Close both ends of a delivery robot's frame, a folded U-shaped aluminium tub 272 mm wide inside, with 4 mm walls and 5 mm radii in its lower corners. Measured from the tub's floor and centreline, the side walls are 224 mm high and a deck lies at 248 mm; cables cross between the deck and the front wall. On the outside each wall may carry cable clips at 68 and 111 mm to either side, 26 mm up, and a junction box with 3 mm thick ears at 47 mm to either side, 96 mm up, all with eyes for 5 mm screws. At the rear, two batteries of 41 kg in all, one behind the other and each 194 mm wide in a 12 mm foam heating jacket, lie with the jacket 2 mm inside the wall. If the robot backs into something at 6 km/h and stops within 50 mm, they push with 1.1 kN. The wall sees rain and spray, and we need 200 a year.

The battery push sets the thickness. Treated as a strip held only at its two sides and pushed across the battery's 194 mm, the wall bends with 1,100 x (272 / 4 - 194 / 8) = 48 N m. At 4 mm thick and 220 mm high that gives 82 MPa, and the weld along the floor lowers it further. Away from the welds, 5052-H32 yields at about 160 MPa. So I use the tub's own 4 mm sheet, 5052 aluminium, laser-cut and welded in on three sides.

The lower corners are cut off by 8 mm to clear the tub's bends. The top stops at 220 mm, which leaves 28 mm under the deck for cables. All six screw holes carry fixed threads, since at the rear the inside can't be reached once the batteries are in. The lower four are 6.4 mm, for M5 clinch nuts, which stand 2 mm in from the wall, below the battery's jacket. At the junction box such nuts would fill the whole gap to the jacket, and an M5 x 10 screw through the box's ear would reach 1 mm further, into the foam. So the upper two holes are 4.2 mm and tapped M5 in the wall itself, whose 4 mm hold five threads, enough for a small box. The box takes M5 x 8 screws with a 1 mm washer under the head: 8 - 1 - 3 = 4 mm, so they end flush with the inside and the 2 mm gap stays free. The robot's model still has clinch nuts and M5 x 10 screws without washers there, and must be changed to match. The holes are symmetrical and both ends get all of them, so one piece fits front and rear.

CAD program (build123d, mm):

```python
"""Cross wall, drawn lying flat: x from the tub's centreline, y up from the tub's floor, z through the sheet.

TUB_Z, BATTERY_Z, BATTERY_TOP, SPLITTER_Z and CLIP_Z are heights above the ground; the tub's floor is at TUB_FLOOR.
"""

from build123d import *

SIDES = (1, -1)
TUB_T = 4
TUB_HALF = 140
TUB_Z = 320
TUB_IN, TUB_FLOOR = TUB_HALF - TUB_T, TUB_Z + TUB_T
BATTERY = (194, 384, 210)
BATTERY_Z = TUB_FLOOR + 10
BATTERY_TOP = BATTERY_Z + BATTERY[2]
SPLITTER_Z = 420
CLIP_XS, CLIP_Z = {12: 68, 6: 111}, 350  # the screws of the cable clips, by the cable's diameter
CLINCH_HOLE = {5: 6.4, 6: 8.7, 10: 14}
TAPPED_HOLE = 4.2  # tapped M5 after cutting: a clinch nut behind the junction box would touch the battery's jacket
UNITS = {
    "Video computer": ((200, 104, 58), (0, 5), range(-84, 85, 21)),
    "Charger": ((200, 64, 36), (0, 140), (40, 75)),
    "Router": ((70, 50, 28), (-75, -105), (-24, -8, 8, 24)),
    "Radio stop receiver": ((70, 50, 28), (75, -105), (0,)),
    "Traction controller": ((130, 90, 40), (-55, 845), range(-48, 49, 24)),
    "Contactor": ((56, 46, 52), (90, 868), (-17, 0, 17)),
    "Fuse box": ((84, 44, 34), (78, 810), range(-32, 33, 16)),
}
SPLITTERS = {"Lamp splitter": ((100, 24, 16), (0, -232), range(-42, 43, 14)), "Sonar splitter": ((80, 24, 16), (0, 0), range(-30, 31, 15))}


def both_halves(half):
    return [*half, *[(-x, z) for x, z in half[::-1]]]


def outline(corners, radius=0, grow=0):
    """A polygon, grown by so much, with all its corners rounded."""
    area = sum(a[0] * b[1] - a[1] * b[0] for a, b in zip(corners, [*corners[1:], corners[0]]))
    with BuildSketch() as shape:
        Polygon(*(corners if area > 0 else corners[::-1]), align=None)
        if grow:
            offset(amount=grow, kind=Kind.INTERSECTION)
        if radius:
            fillet(shape.vertices(), radius)
    return shape.sketch


def rounds(*circles):
    """A sketch of (x, y, diameter) circles."""
    with BuildSketch() as shape:
        for x, y, d in circles:
            with Locations((x, y)):
                Circle(d / 2)
    return shape.sketch


def plate(corners, radius, thickness, holes=(), windows=None):
    """A flat piece on z = 0, with (x, y, diameter) holes."""
    with BuildPart() as body:
        with BuildSketch():
            add(outline(corners, radius))
            if holes:
                add(rounds(*holes), mode=Mode.SUBTRACT)
            if windows:
                add(windows, mode=Mode.SUBTRACT)
        extrude(amount=thickness)
    return body.part


def wall_outline():
    return both_halves([(TUB_IN - 8, 0), (TUB_IN, 8), (TUB_IN, BATTERY_TOP - TUB_FLOOR)])


def unit_screws(name):
    (length, _, _), (x, y), _ = (UNITS | SPLITTERS)[name]
    return [(x + side * (length / 2 + 7), y) for side in SIDES]


clips = [(side * x, CLIP_Z) for x in CLIP_XS.values() for side in SIDES]
screws = [(x, SPLITTER_Z) for x, _ in unit_screws("Sonar splitter")]

holes = [(x, z - TUB_FLOOR, d) for d, points in ((CLINCH_HOLE[5], clips), (TAPPED_HOLE, screws)) for x, z in points]

result = plate(wall_outline(), 2, TUB_T, holes)
```
